Cables up to 6 mm thick have to cross a running roller chain inside a transport robot, and this part keeps them off it. Take the wall's outer face and the middle of its opening as datum. The wall is 5 mm thick, with an opening of 52.8 × 28.8 mm, its corners rounded by 6 mm, and two M4 threads 30 mm apart, 22 mm below the middle. The chain runs between 13 and 31 mm inside the datum face; its lower strand's upper edge is 20.6 mm below the middle, its upper strand's lower edge 32.6 mm above. A sheet guard with a 54 × 30 mm opening, its corners rounded by 6 mm too, stands behind it, its far face 35.5 mm in. The duct goes in from the wall's outer side, where the flange of a splash wall stands out from the wall, its underside 17 mm above the middle. 200 a year.

At 200 a year a closed tube with a collar isn't worth a mould, so it is printed in PA12 powder, which needs no tool and insulates.

The tube measures 52 × 28 mm outside, which gives it 0.4 mm all round in the wall. Walls of 2.5 mm leave a way of 47 × 23 mm for the cables. It is 37.5 mm long and so ends 2 mm beyond the guard, and no cable can slip into the gap between the two. Its underside stays 6.6 mm above the lower strand.

A 3 mm collar stops it against the wall. The collar reaches down below the opening to the two M4 screws, and only 2 mm past the tube elsewhere, which leaves 1 mm under the splash wall's flange. Both mouths are rounded by 1.2 mm inside, where the cables bend over them.

The part in build123d (millimetres):

```python
"""Left duct."""

import math
from collections import namedtuple
from functools import cache
from build123d import *

ENDS = (-1, 1)
WALL_X = 128
DUCT_Y, DUCT_Z, DUCT_SIZE, DUCT_WALL, DUCT_COLLAR, DUCT_SCREWS = -102, 99, (52, 28), 2.5, 3, 30
GUARD_X = 92.5
CLEAR = {3: 3.4, 4: 4.5, 5: 5.5, 6: 6.6, 8: 9.0}
UP = (0, 0, 1)


def outline(points, plane=Plane.XY):
    """A face through the corners (u, v) or (u, v, radius)."""
    ends = []
    for before, here, after in zip(points[-1:] + points[:-1], points, points[1:] + points[:1]):
        p, radius = Vector(here[:2]), here[2] if len(here) > 2 else 0
        a, b = (Vector(before[:2]) - p).normalized(), (Vector(after[:2]) - p).normalized()
        half = math.radians(a.get_angle(b)) / 2
        reach = radius / math.tan(half)
        ends.append((p + a * reach, p + (a + b).normalized() * (radius / math.sin(half) - radius) if radius else None, p + b * reach))
    edges = []
    for (start, middle, end), following in zip(ends, ends[1:] + ends[:1]):
        if middle is not None:
            edges.append(Edge.make_three_point_arc(start, middle, end))
        if (following[0] - end).length > 1e-6:
            edges.append(Edge.make_line(end, following[0]))
    face = Face(Wire(edges))
    return plane * (face if face.normal_at().Z > 0 else -face)


def window(u0, u1, v0, v1, radius=0, plane=Plane.XY):
    return outline([(u0, v0, radius), (u1, v0, radius), (u1, v1, radius), (u0, v1, radius)], plane)


def place(origin, z=UP, x=None):
    return Plane(origin, x_dir=x, z_dir=z).location


def block(x0, x1, y0, y1, z0, z1, radius=0, mode=Mode.ADD):
    extrude(window(x0, x1, y0, y1, radius, Plane.XY.offset(z0)), z1 - z0, mode=mode)


Hole = namedtuple("Hole", "at along d depth thread sink point pitch", defaults=(0, 0, False, 0))


def passage(at, along, m, depth):
    return Hole(at, along, CLEAR[m], depth)


def drill(holes):
    tools = []
    for h in holes:
        r, core = h.d / 2, (h.d - h.pitch) / 2
        side = [(h.sink / 2, 0), (r, h.sink / 2 - r)] if h.sink else [(r, 0)]
        side += [(r, h.thread), (core, h.thread), (core, h.depth), (0, h.depth + 0.6 * core)] if h.point else [(r, h.depth), (0, h.depth)]
        tools.append(place(h.at, h.along) * Solid.revolve(outline([(0, 0), *side], Plane.XZ), 360, Axis.Z))
    add(tools, mode=Mode.SUBTRACT)


DUCT_SPOTS = [(DUCT_Y + e * DUCT_SCREWS / 2, DUCT_Z - DUCT_SIZE[1] / 2 - 8) for e in ENDS]


def duct(long):
    """A closed way for cables through a wall. Its collar lies on z = 0 and is screwed to the wall below the opening; the tube points to -z."""
    (w, h), drop = DUCT_SIZE, DUCT_SPOTS[0][1] - DUCT_Z
    with BuildPart() as tube:
        block(-w / 2, w / 2, -h / 2, h / 2, -long, 0, 6)
        block(-w / 2 - 2, w / 2 + 2, drop - 6, h / 2 + 2, 0, DUCT_COLLAR, 6)
        block(DUCT_WALL - w / 2, w / 2 - DUCT_WALL, DUCT_WALL - h / 2, h / 2 - DUCT_WALL, -long, DUCT_COLLAR, 6 - DUCT_WALL, Mode.SUBTRACT)
        fillet([e for face in tube.faces().sort_by(Axis.Z)[::len(tube.faces()) - 1] for e in face.inner_wires()[0].edges()], 1.2)
        drill([passage((e * DUCT_SCREWS / 2, drop, 0), UP, 4, DUCT_COLLAR) for e in ENDS])
    return tube.part


@cache
def make_left_duct():
    """It reaches between the chain's strands to the guard."""
    return duct(WALL_X - GUARD_X + 2)


result = make_left_duct()
```
